Base of a clear box in which ten glass sandwiches stand upright while gel sets in them. Measure from mid-width, front face and underside.

- Sides are cemented on at 91 mm left and right, the back 80 mm behind the front.
- Plates 180 wide and 160 high stay below a rim at 183. Solution must reach their middle 140 mm from a 2.2 mm bore in the front plate, at height 11.5, with little volume.
- The seal's groove, 4.2 wide and 2.8 deep, enters from both sides at height 17.5 and passes below the solution.
- The mouth has a 0.5 mm chamfer.
- Two M5 x 20 thumb screws, 36.5 mm either side at height 5, pull 300 N each. They pass through notches 8 wide and 7.5 high in the 9 mm front plate, which must stop 0.5 mm off the front face.
- Carries 50 N. Weak detergent, 45 °C.
- 500 a year.

Only the middle 140 mm of the plates needs solution, so they stand on 17 mm ledges and bridge a V 148 wide and 12 deep. Its point, at height 10, lies just below the port's bore. It holds 71 ml, half of a square trough.

The groove follows the V 4.5 mm lower and leaves at least 1.6 mm of face between them. That makes the floor 22 thick and puts the plates' tops at 182, under the rim.

Round each screw hole a land 20 wide and 7 high stands 0.5 proud and stops the front plate. Less the notch it bears on 88 mm², so 300 N gives 3.4 MPa. The screws reach 10.5 mm behind the front face.

Cast acrylic is clear and cements well. The block is milled, each slope on an angle plate. Groove, chamfer, lands and threads are cut after cementing, so the groove crosses the joints without a step.

The part in build123d (millimetres):

```python
"""Floor."""

from build123d import *

PLATE_W, PLATE_H, PLATE_PLAY = 180, 160, 1
ROOM_W, ROOM_D, ROOM_H = PLATE_W + 2 * PLATE_PLAY, 80, PLATE_H + PLATE_PLAY  # ten sandwiches of 1/8 inch glass with 1.5 spacers are 78.5 deep
SIDE_T = 12
FLOOR_T = 22
HEIGHT = FLOOR_T + ROOM_H
V_W, V_DEPTH = 148, 12
LEAD_IN = 0.5  # round the mouth, for the glass
CORD_TAIL = 8
GROOVE_W, GROOVE_DEPTH = 4.2, 2.8  # the groove grips the cord, which is squeezed 27% on a stack and 38% at the rim
FACE_GAP = 0.5  # where the stack and the lands stop the face plate; with no stack the clamps draw its top on to the rim
CORD_OUT, CORD_DOWN, CORD_BEND_R = 6.5, 4.5, 20
THREAD = 5
TAP_DRILL = 4.2
SCREW_X, SCREW_Z = 36.5, 5
SCREW_TAP_DEPTH, SCREW_HOLE_DEPTH = 15, 18
LAND_W, LAND_H = 20, 7  # as proud as the stack: the screws tighten on these and cannot lever the face plate off the glass


def cord_line():
    """The gasket's centre line on the chamber's front face, from the left rim round to the right."""
    x, z = ROOM_W / 2 + CORD_OUT, FLOOR_T - CORD_DOWN
    corners = [(-x, HEIGHT), (-x, z), (-V_W / 2, z), (0, z - V_DEPTH), (V_W / 2, z), (x, z), (x, HEIGHT + CORD_TAIL)]
    with BuildLine(Plane.XZ) as line:
        FilletPolyline(corners, radius=[CORD_OUT, *[CORD_BEND_R] * 3, CORD_OUT])
    return line.wire()


def cord_groove():
    with BuildPart() as groove:
        with BuildSketch(Plane.XY.offset(HEIGHT)):
            with Locations((-ROOM_W / 2 - CORD_OUT, 0)):
                Rectangle(GROOVE_W, 2 * GROOVE_DEPTH)
        sweep(path=cord_line())
    return groove.part


def mouth():
    """The corners of the chamber's opening on its front face, from above the left rim round to the right."""
    x, top = ROOM_W / 2, HEIGHT + SIDE_T
    return [(-x, top), (-x, FLOOR_T), (-V_W / 2, FLOOR_T), (0, FLOOR_T - V_DEPTH), (V_W / 2, FLOOR_T), (x, FLOOR_T), (x, top)]


def lead_in():
    with BuildPart() as bevel:
        with BuildSketch():
            Polygon(*mouth(), align=None)
            offset(amount=LEAD_IN, kind=Kind.INTERSECTION)
        extrude(amount=2 * LEAD_IN, taper=45)
    return Rot(90, 180, 0) * bevel.part


front_cuts = [cord_groove(), lead_in()]
with BuildPart() as floor:
    Box(ROOM_W, ROOM_D, FLOOR_T, align=(Align.CENTER, Align.MIN, Align.MIN))
    with BuildSketch(Plane.XZ):
        Polygon((-V_W / 2, FLOOR_T), (0, FLOOR_T - V_DEPTH), (V_W / 2, FLOOR_T), align=None)
    extrude(amount=-ROOM_D, mode=Mode.SUBTRACT)
    add(front_cuts, mode=Mode.SUBTRACT)
    with BuildSketch(Plane.XZ):  # lands
        with Locations((-SCREW_X, LAND_H / 2), (SCREW_X, LAND_H / 2)):
            Rectangle(LAND_W, LAND_H)
    extrude(amount=FACE_GAP)
    with Locations(Plane.XZ):  # tapped for the thumb screws, on the dry side of the cord
        with Locations((-SCREW_X, SCREW_Z), (SCREW_X, SCREW_Z)):
            Hole(THREAD / 2, SCREW_TAP_DEPTH)
            Hole(TAP_DRILL / 2, SCREW_HOLE_DEPTH)

result = floor.part
```
